- This piece joins the top of a mast to the round housing of a satellite receiver and compass on a camera aircraft.
- Datum: the housing's flat underside, 36 mm across, centred on the mast. Sizes run down from it.
- A sticky foam pad, 1 mm thick, lies between housing and seat.
- The mast is a 4 mm carbon rod, bonded in. Its top ends 4 mm below the datum.
- A 3 mm lead crosses under the housing, its centre 6 mm below the datum and 6 mm from the mast's axis.
- The housing weighs about 20 g. Handling may push it sideways with 2 N.
- Nothing magnetic may be used.
- Dry outdoor air and rotor vibration. Quantity: 100 a year.

The pad wants area and the lead wants a slim neck, so the seat is a flange on a narrow hub, turned in one chucking from aluminium 6061 bar.

The flange is 22 mm across, which gives the adhesive 380 mm² and stays well inside the housing's 36 mm flat. It is 1.5 mm thick. A small cone, 1.5 mm high, stiffens its root and ends above the lead.

Below that the hub is 7 mm across, so the 3 mm lead passes beside it with about 1 mm to spare.

The socket is 4.1 mm wide and 7 mm deep, open at the bottom only. The closed 3 mm above it gives the rod a stop, which sets the housing's height without a jig, and keeps glue off the pad's face.

CAD program (CadQuery, mm):

```python
"""Mast seat, drawn upward from the hub's lower end, which lies 11 mm below the housing's underside."""

import cadquery as cq

EDGE = 0.3  # chamfer round the hub's lower end
MAST_BORE = 4.1
MAST_SEAT_ROOT = 1.5
MAST_SEAT_D, MAST_SEAT_T, MAST_SEAT_HUB, MAST_SEAT_H, MAST_SEAT_SOCKET = 22, 1.5, 7, 10, 7


def half_section(points):
    """A section for a revolve about z, through points (diameter, z)."""
    return cq.Workplane("XZ").polyline([(d / 2, z) for d, z in points]).close()


under = MAST_SEAT_H - MAST_SEAT_T
seat = half_section([
    (MAST_BORE, 0),
    (MAST_SEAT_HUB - 2 * EDGE, 0),
    (MAST_SEAT_HUB, EDGE),
    (MAST_SEAT_HUB, under - MAST_SEAT_ROOT),
    (MAST_SEAT_HUB + 2 * MAST_SEAT_ROOT, under),
    (MAST_SEAT_D, under),
    (MAST_SEAT_D, MAST_SEAT_H),
    (0, MAST_SEAT_H),
    (0, MAST_SEAT_SOCKET),
    (MAST_BORE, MAST_SEAT_SOCKET),
]).revolve(360, (0, 0, 0), (0, 1, 0))

result = seat
```
